A wafer dryer's rotor sits by a 7:24 cone in the dryer's hollow shaft, and this part reaches back through the shaft so that a nut can draw the cone home; 100 are needed a year. Measured from the cone's small-end face, the rotor's hub offers a 12.7 mm bore 25 mm deep, then an M10 × 1.5 thread down to 49 mm, while on the other side the shaft's bore clears 12.7 mm, the dryer's 1/2-20 UNF jam nut works from 315 to 335 mm, and an 8 mm spanner reaches in past it. The nut goes on from the rear and is tightened to 25 N·m, a pull of 25/(0.2 × 0.0127) = 10 kN; the cone takes the drive torque and the rotor's weight, and the inside of the shaft stays dry.

The part must carry 10 kN from a nut 315 to 335 mm behind the hub into an M10 thread. The weakest section is the 7.7 mm relief beside that thread: 10,000 N over 46.6 mm² is 215 MPa. 316L yields at 170 MPa, so I use 17-4PH, which is much stronger and rusts little in a dry shaft.

It is turned from bar. A 12.66 mm pilot, 25 mm long, keeps the stem in line with the hub, so the thread only has to pull. The M10 end has 15 mm of thread and stops 6 mm short of the hole's end, so the pilot's shoulder seats first.

The shank is 12.7 mm, with 1/2-20 UNF cut over the nut's full 20 mm range. Behind it a milled 8 mm square, 13 mm long, takes the spanner. Holding it keeps the stem from unscrewing out of the hub when the nut is undone. The square's corners are cut back to 11 mm, so the nut passes over them with 0.3 mm to spare.

The part in build123d (millimetres):

```python
"""Stem."""

from build123d import *

FIT = 0.04
PILOT_L = 25
STUD_D = 10
STUD_L = 18
RELIEF_D, RELIEF_L = 7.7, 3
STEM_D, STEM_L = 12.7, 348
TIP_D, TIP_L, SQUARE = 11, 13, 8
STEM_CHAMFER = (STEM_D - TIP_D) / 2
UP = (Align.CENTER, Align.CENTER, Align.MIN)
DOWN = (Align.CENTER, Align.CENTER, Align.MAX)

with BuildPart() as stem:
    Cylinder(STEM_D / 2, STEM_L - TIP_L, align=UP)
    chamfer(stem.edges().sort_by(Axis.Z)[-1], STEM_CHAMFER)
    with BuildSketch(Plane.XY.offset(STEM_L - TIP_L)):
        Circle(TIP_D / 2)
        Rectangle(SQUARE, SQUARE, mode=Mode.INTERSECT)
    extrude(amount=TIP_L)
    Cylinder((STEM_D - FIT) / 2, PILOT_L, align=DOWN)
    Cylinder(RELIEF_D / 2, PILOT_L + RELIEF_L, align=DOWN)
    with Locations((0, 0, -PILOT_L - RELIEF_L)):
        Cylinder(STUD_D / 2, STUD_L - RELIEF_L, align=DOWN)
    chamfer(stem.edges().sort_by(Axis.Z)[0], STEM_CHAMFER)

result = stem.part
```
